- Job: closes the side of a driverless stacker's drive compartment and carries a plastic corner panel and the front end of a bumper rail.
- Datum: x backward from the steering side, z up from the floor, y outward from the truck's centre.
- Behind it is a side wall's flange, front face at x = 90, from z = 30 to 808. Below z = 150 the flange begins only at y = 358, to clear a caster's tyre.
- Inside it, at y = 354, end a caster shelf (x = -56 to 84, z = 180 to 192) and a hood support (x = 56 to 88, z = 818 to 826).
- The panel's rim lies at y = 362. It covers z = 30 to 849; its front edge runs from x = -54 low down to x = -24 at z = 620 and x = 36 at the top.
- Two M6 panel screws at (x 53, z 172) and (53, 691); the panel bears at y = 388.
- A 25 mm round steel boss for the rail passes through at (11, 92) and takes side knocks.
- Indoor use; 400 a year.

Everything this part meets lies in or against one flat plane, so it is a flat plate, laser-cut from S355 and welded to the wall flange, shelf and hood support. No bends are needed.

The space from y = 354 to the panel's rim takes an 8 mm plate. Its straight back edge, x = 90, gives a long weld to the flange. The front edge starts at x = -30 and slopes back above z = 470, with 100 mm radii, so that it stays behind the panel's own slope. The top ends at z = 826, level with the hood support and 23 mm under the panel's top.

The panel bears 26 mm outside the plate. Two 8.7 mm holes therefore take pressed-in M6 standoffs. The 25.3 mm hole lets the bumper's boss pass right through and be welded, so that knocks on the rail go into steel and not into the plastic panel.

The part in build123d (millimetres):

```python
"""Side fin. x and z are the brief's; y = 0 is the plate's middle, 358 from the truck's centre."""

import math
from build123d import *

CUT = Mode.SUBTRACT
WAY = {"x": (1, 0, 0), "y": (0, 1, 0), "z": (0, 0, 1), "-x": (-1, 0, 0), "-y": (0, -1, 0), "-z": (0, 0, -1)}


def across(axis, at):
    """The sketch plane square to an axis: (y, z) across x, (x, z) across y, (x, y) across z."""
    return {"x": Plane.YZ.offset(at), "y": Plane.XZ.offset(-at), "z": Plane.XY.offset(at)}[axis]


def outline(corners):
    """A face through corners (u, v) or (u, v, radius)."""
    points, turns = [Vector(*c[:2]) for c in corners], []
    for k, p in enumerate(points):
        a, b = (points[k - 1] - p).normalized(), (points[(k + 1) % len(points)] - p).normalized()
        r, half = (*corners[k], 0)[2], math.radians(a.get_angle(b)) / 2
        run = r / math.tan(half)
        turns.append((p + a * run, p + (a + b).normalized() * (r / math.sin(half) - r), p + b * run) if r else (p, p, p))
    edges = []
    for (start, middle, end), following in zip(turns, turns[1:] + turns[:1]):
        if (end - start).length > 1e-6:
            edges.append(Edge.make_three_point_arc(start, middle, end))
        if (following[0] - end).length > 1e-6:
            edges.append(Edge.make_line(end, following[0]))
    return Face(Wire(edges))


def plate(axis, a, b, corners, mode=Mode.ADD):
    """Extrudes an outline along an axis from a to b."""
    extrude(across(axis, min(a, b)) * outline(corners), abs(b - a), dir=WAY[axis], mode=mode)


def pins(axis, a, b, d, centres=((0, 0),), mode=Mode.ADD):
    """Extrudes circles along an axis from a to b."""
    discs = [across(axis, min(a, b)) * Pos(*c) * Face(Wire.make_circle(d / 2)) for c in centres]
    extrude(discs, abs(b - a), dir=WAY[axis], mode=mode)


def holes(axis, a, b, d, centres=((0, 0),)):
    pins(axis, a, b, d, centres, CUT)


GROUND = 30
DECK_Z = 826
WALL_FRONT = 90
FIN_T = 8
PANEL_SCREWS, SILL_SCREWS = [(53, 172), (53, 691)], [(11, 92), (420, 92), (495, 86), (522, 86)]
SILL_BOSS = 25

with BuildPart() as part:
    plate("y", -FIN_T / 2, FIN_T / 2, [(-30, GROUND, 8), (WALL_FRONT, GROUND), (WALL_FRONT, DECK_Z), (64, DECK_Z), (4, 640, 100), (-30, 470, 100)])
    holes("y", -FIN_T, FIN_T, 8.7, PANEL_SCREWS)  # for clinch standoffs M6
    holes("y", -FIN_T, FIN_T, SILL_BOSS + 0.3, SILL_SCREWS[:1])

result = part.part
```
